A sprung wheel arm swings under the chassis plate of a small indoor robot. The part wanted here hangs its pivot from that plate and also holds the pin that limits its travel.

Requirements, measured from the plate's underside and the pivot:
- Two 10 mm pins, turned to 9.95 mm, lie across the robot, 30 mm below the plate; the stop pin is 33 mm behind the pivot pin.
- The arm is 25 mm wide, with a 1 mm bush flange on each side, and needs 0.8 mm of end play.
- The arm's top edge runs 16 mm below the plate and rises up to 2 mm here.
- The plate has two M6 threads, one above each pin, on the arm's middle line.
- On a bump the stop pin carries up to 1 kN.
- Dry indoor use; 400 a year.

Two cheeks and a bridge make a plain U, so I cut it from 3.04 mm steel sheet, fold it twice and zinc it. The inside width is 25 + 2 + 0.8 = 27.8 mm. The end play also has to absorb the error of the folds.

The pins run straight through 10 mm holes in both cheeks. At 1 kN each hole bears 500/(10 × 3.04) = 16 MPa, so no bosses are needed. The cheeks reach 12 mm past the pins below and at both ends, which makes the fork 57 mm long, with 8 mm corner radii.

Two 6.6 mm holes in the bridge take M6 screws from below. Bridge and cap head together take 9 mm of the 16 mm over the arm, so the arm swings clear even at the top of its travel.

CAD program (OpenSCAD, mm):

```openscad
// Pivot fork.

$fn = 96;

CLEAR_6 = 6.6;
HEAVY_SHEET = 3.04;
BEND_R = 3.2;
CHASSIS_Z = 70;
SWING_W = 25;
// low and far ahead, so that braking takes only 0.3 of its force off the wheel's load
PIVOT_Y = -130;
PIVOT_Z = 40;
PIVOT_D = 10;
SWING_STOP = 33;
BUSH_FLANGE = [18, 1];
// the arm's end play is more than the bent fork, the arm and both flanges can stray together
FORK_PLAY = 0.8;
FORK_EDGE = 12;
FORK_INSIDE = SWING_W + 2 * BUSH_FLANGE[1] + FORK_PLAY;
FORK_PINS = [PIVOT_Y, PIVOT_Y + SWING_STOP];
CORNER_R = 8;
eps = 0.1;

function span(pair) = pair[1] - pair[0];
function grown(pair, by) = [pair[0] - by, pair[1] + by];

module rounded(r) {
    offset(r = r) offset(delta = -r) children();
}

// The section of the bent sheet: a channel that is open at the bottom.
module bent(half, depth) {
    difference() {
        rounded(BEND_R + HEAVY_SHEET)
            translate([-half, -depth])
                square([2 * half, depth]);
        rounded(BEND_R)
            translate([-half + HEAVY_SHEET, -2 * depth])
                square([2 * (half - HEAVY_SHEET), 2 * depth - HEAVY_SHEET]);
    }
}

// Hangs under the chassis, whose underside is z = 0; y = 0 is the wheel's axle,
// and the pivot lies 130 ahead of it, at y = -130.
module pivot_fork() {
    half = FORK_INSIDE / 2 + HEAVY_SHEET;
    axis = PIVOT_Z - CHASSIS_Z;
    ends = grown(FORK_PINS, FORK_EDGE);

    difference() {
        intersection() {
            translate([0, ends[1] + eps, 0])
                rotate([90, 0, 0])
                    linear_extrude(span(ends) + 2 * eps)
                        bent(half, -2 * axis);

            // side outline, with its upper corners clear above the sheet
            rotate([90, 0, 90])
                linear_extrude(2 * (half + eps), center = true)
                    rounded(CORNER_R)
                        translate([ends[0], axis - FORK_EDGE])
                            square([span(ends), 2 * FORK_EDGE - axis]);
        }

        for (y = FORK_PINS) {
            translate([0, y, axis])
                rotate([0, 90, 0])
                    cylinder(d = PIVOT_D, h = 2 * (half + eps), center = true);
            translate([0, y, -HEAVY_SHEET - eps])
                cylinder(d = CLEAR_6, h = HEAVY_SHEET + 2 * eps);
        }
    }
}

pivot_fork();
```
